- Joins a horizontal stem to the vertical rod of a laboratory stand, at 90 degrees within 1 degree. Each is locked and freed on its own.
- The rod is 10 mm and the stem 8 mm, but any round bar of 7 to 14 mm must fit either place and go in from the side.
- Each is locked by an M6 × 30 screw with a knob; 25.5 mm of the screw is usable below the knob.
- A hand gives the screw 1 N·m, about 830 N at its tip. The joint must then hold 50 N along the rod.
- The stem carries 10 N up to 252 mm from the rod.
- A loosened stem must not drop out.
- Wiped with water and ethanol. 40,000 a year.

Two equal hooks stand back to back, turned 90 degrees to each other. Each has a 90 degree vee, 23 mm long, and a screw boss facing it. A vee centres any diameter, and with the screw gives three lines of contact: at 0.15 friction, 0.15 × 830 × 2.4 = 300 N along the rod. The stem's hook opens upward, so a loose stem stays lying in it.

The boss runs from 24.5 to 34.5 mm from the middle, which gives 10 mm of thread. The screw's tip can come in to 9 mm, just enough for a 6 mm rod, and 16 mm fits when it is drawn back.

At 40,000 a year, pressure die casting in A380 suits this open shape; only the M6 holes are machined. The hook is 13 mm deep at its back, where plain bending gives about 40 MPa. Its flanks are recessed to a 7 mm panel between thicker rims, which saves metal where stress is low. Flanks have 3 degrees of draft.

The model, in FreeCAD:

```python
"""Bosshead."""

import FreeCAD as App
import Part
from FreeCAD import Vector
from math import cos, radians, sin, sqrt, tan

WEB, VEE_W, VEE_L, VEE_WALL, VEE_R, VEE_DRAFT, NECK_D = 5, 12.5, 23, 3, 2.5, 2.5, 11
HOOK_AT, HOOK_R, HOOK_T, HOOK_DRAFT = (5, 16.5), 16.5, 13, 3
THROAT_AT, THROAT_R, THROAT_RIM, RIM, PANEL_T, PANEL_LEAN = (-2, 15), 10.5, 5, 2.5, 7, 12
BOSS_D, BOSS_FROM, BOSS_TO = 13.5, 24.5, 34.5
SCREW_D = 6

X, Y, Z = Vector(1, 0, 0), Vector(0, 1, 0), Vector(0, 0, 1)
SEAM_TURN = 5  # keeps the seams of round parts off the XY plane, inside the hook


def polar(radius, angle):
    return radius * cos(radians(angle)), radius * sin(radians(angle))


def polygon(points):
    return Part.makePolygon(points + points[:1])


def arc(start, middle, end):
    return Part.Arc(start, middle, end).toShape()


def upright_cone(r1, r2, height, at):
    """A cone on the XY plane, with its seam on the -x side."""
    cone = Part.makeCone(r1, r2, height, Vector(*at, 0))
    return cone.rotated(Vector(*at, 0), Z, 180)


def inset(points, distance, z):
    """The corners of a counterclockwise polygon, moved inwards and up to z."""
    moved = []
    for i, point in enumerate(points):
        before = (point - points[i - 1]).normalize()
        after = (points[(i + 1) % len(points)] - point).normalize()
        n1, n2 = Vector(-before.y, before.x, 0), Vector(-after.y, after.x, 0)
        moved.append(point + (n1 + n2) * (distance / (1 + n1.dot(n2))) + Vector(0, 0, z))
    return moved


def panel(radius, z):
    """Outline of the recess; its corner centres stay put, so a larger radius grows it all round."""
    hook_at, throat_at = Vector(*HOOK_AT, z), Vector(*THROAT_AT, z)
    out = Vector(*polar(1, PANEL_LEAN), 0)
    along = Vector(-out.y, out.x, 0)
    start = Vector(BOSS_D / 2, BOSS_FROM, z) + out * 0.8
    hook_reach, throat_reach = HOOK_R - RIM - 0.8, THROAT_R + THROAT_RIM + 0.8

    def centre(at, reach, side):
        to = at - start
        return start + along * (to.dot(along) + side * sqrt(reach**2 - to.dot(out) ** 2))

    def corner(at, direction):
        """Ends and middle of a corner arc, from the curved side to the straight one."""
        middle = (direction - out).normalize()
        return at + direction * radius, at + middle * radius, at - out * radius

    a, b = [centre(hook_at, hook_reach, side) for side in (-1, 1)]
    d, c = [centre(throat_at, throat_reach, side) for side in (-1, 1)]
    a, b = [corner(p, (p - hook_at).normalize()) for p in (a, b)]
    c, d = [corner(p, (throat_at - p).normalize()) for p in (c, d)]
    return Part.Wire([
        arc(a[0], hook_at + out * (hook_reach + radius), b[0]),
        arc(b[0], b[1], b[2]),
        Part.makeLine(b[2], c[2]),
        arc(c[2], c[1], c[0]),
        arc(c[0], throat_at + out * (throat_reach - radius), d[0]),
        arc(d[0], d[1], d[2]),
        Part.makeLine(d[2], a[2]),
        arc(a[2], a[1], a[0]),
    ])


def screw_boss():
    """A cylinder with slightly conical ends."""
    radius = BOSS_D / 2
    boss = Part.makeCylinder(radius, BOSS_TO - BOSS_FROM - 1, Vector(0, BOSS_FROM + 0.5, 0), Y)
    boss = boss.fuse(Part.makeCone(0, radius, 0.5, Vector(0, BOSS_FROM, 0), Y))
    boss = boss.fuse(Part.makeCone(radius, 0, 0.5, Vector(0, BOSS_TO - 0.5, 0), Y))
    return boss.rotated(Vector(0, 0, 0), Y, SEAM_TURN)


def hook():
    """Half a bosshead: an upright vee, a ribbed hook round it, and the boss of the screw that faces it."""
    height = HOOK_T / 2
    draft = height * tan(radians(HOOK_DRAFT))
    half = upright_cone(HOOK_R, HOOK_R - draft, height, HOOK_AT)
    half = half.cut(upright_cone(THROAT_R, THROAT_R + draft, height, THROAT_AT))
    keep = polygon([Vector(2, -1, 0), Vector(30, -1, 0), Vector(30, -1, height), Vector(2 + draft, -1, height)])
    half = half.common(Part.Face(keep).extrude(Vector(0, 40, 0))).Solids[0]
    rims = [e for e in half.Edges if isinstance(e.Curve, Part.Circle) and e.CenterOfMass.z > 1]
    half = half.makeFillet(0.8, rims)

    recess = Part.makeLoft(
        [panel(0.8, PANEL_T / 2), panel(0.8 + height * tan(radians(8)), PANEL_T / 2 + height)], True, True
    )
    recess = recess.makeFillet(0.5, [e for e in recess.Edges if e.CenterOfMass.z < PANEL_T / 2 + 0.01])
    half = half.cut(recess)

    lip, ridge = WEB / 2 + VEE_W / 2, WEB / 2 - VEE_WALL / sin(radians(45))
    wide = VEE_W / 2 + VEE_WALL * cos(radians(45))
    points = [
        Vector(0, ridge, 0),
        Vector(wide, ridge + wide, 0),
        Vector(wide - 1, lip, 0),
        Vector(1 - wide, lip, 0),
        Vector(-wide, ridge + wide, 0),
    ]
    end = inset(points, VEE_L / 2 * tan(radians(VEE_DRAFT)), VEE_L / 2)
    half = half.fuse(Part.makeLoft([polygon(points), polygon(end)], True, True))
    whole = half.fuse(half.mirror(Vector(0, 0, 0), Z))
    return whole.fuse(screw_boss())


OTHER_HOOK = App.Placement(Vector(0, 0, 0), App.Rotation(Y, 90) * App.Rotation(X, 180))


def vee_section():
    flank = VEE_W / 2 + 1
    touch = VEE_R * sin(radians(45))
    left, right = Vector(-touch, WEB / 2 + touch, 0), Vector(touch, WEB / 2 + touch, 0)
    top_left, top_right = Vector(-flank, WEB / 2 + flank, 0), Vector(flank, WEB / 2 + flank, 0)
    bottom = Vector(0, WEB / 2 + VEE_R * (sqrt(2) - 1), 0)
    return Part.Face(Part.Wire([
        arc(left, bottom, right),
        Part.makeLine(right, top_right),
        Part.makeLine(top_right, top_left),
        Part.makeLine(top_left, left),
    ]))


def bosshead():
    vee = vee_section().translated(Vector(0, 0, -VEE_L)).extrude(Vector(0, 0, 2 * VEE_L))
    screw_hole = Part.makeCylinder(SCREW_D / 2, BOSS_TO - BOSS_FROM + 2, Vector(0, BOSS_FROM - 1, 0), Y)  # M6
    half = hook().cut(screw_hole)
    other = OTHER_HOOK.toMatrix()
    neck = Part.makeCylinder(NECK_D / 2, WEB + 4, Vector(0, -(WEB + 4) / 2, 0), Y)
    neck = neck.rotated(Vector(0, 0, 0), Y, SEAM_TURN)
    body = neck.multiFuse([half, half.transformed(other)])
    return body.cut(vee).cut(vee.transformed(other))


result = bosshead().removeSplitter()
Part.show(result)
```
